- Cools a 160 W motor in a hand-held tool. It must draw air down through the motor and drive it out through slots in the housing's side.
- It turns with the motor's shaft at up to 35,000 rpm, in one direction.
- Datum: the lower end of its seat on the upright shaft. The seat is 8 mm across, knurled to 8.15 mm, and 9 mm long. An 11 mm shoulder ends it above; a 9.8 mm spindle closes it below.
- The motor's coils begin 11 mm above the datum. The side slots lie level with the seat.
- Room: a round space 44 mm across, free to 6 mm below the datum.
- The shaft is balanced with this part in place.
- Air enters at 4 to 30 °C and is warmed by the motor.
- We need 3,000 a year.

Air comes down the axis and must leave sideways, which is what a radial fan does. A 40 mm disc closes the underside. Eleven straight blades stand on it toward the motor, and the 5 mm ring between hub and blades is the inlet. The disc leaves at least 2 mm to the housing.

Speed decides the material. Each 0.1 g blade pulls outward with 0.0001 x 3,665² x 0.0154 = 21 N. A blade lies along that pull, so its root is 8.6 mm deep and bends at only about 21 x 3.6 / 16 = 4.7 MPa. Glass-filled PA6 carries that and stays stiff in warm air.

It is injection moulded. The blades are 1.3 mm thick at the root, with 1 degree of draft, and all draw straight out of one mould half.

The hub is 9 mm high, so it fills the seat between shoulder and spindle and can't creep along the shaft. Its bore is moulded small and reamed to 7.97 mm, so the knurl bites.

The part in FreeCAD (millimetres):

```python
"""Fan."""

import math

import FreeCAD as App
import Part
from FreeCAD import Vector

SHAFT_D = 8
FAN_D = 40
FAN_BORE = SHAFT_D - 0.03
FAN_H = 9
FAN_BLADES = 11

Z = Vector(0, 0, 1)
inset = (FAN_H - 1.5) * math.tan(math.radians(1))

disc = Part.makeCylinder(FAN_D / 2, 1.5)
hub_r = SHAFT_D / 2 + 2
hub = Part.makeCone(hub_r, hub_r - inset, FAN_H - 1.5, Vector(0, 0, 1.5))

# The wedge narrows along y, so it is stood up to narrow along z
x_mid = FAN_D / 2 - 4.6
x0, x1 = x_mid - 8.6 / 2, x_mid + 8.6 / 2
w = 1.3 / 2
blade = Part.makeWedge(
    x0, 1.5, -w, -w + inset, x0 + inset,
    x1, FAN_H, w, w - inset, x1 - inset,
)
blade.rotate(Vector(0, 0, 0), Vector(1, 0, 0), 90)
blades = [
    blade.rotated(Vector(0, 0, 0), Z, i * 360 / FAN_BLADES)
    for i in range(FAN_BLADES)
]

fan = disc.multiFuse([hub] + blades).removeSplitter()
fan = fan.cut(Part.makeCylinder(FAN_BORE / 2, FAN_H + 2, Vector(0, 0, -1)))

result = fan
Part.show(result)
```
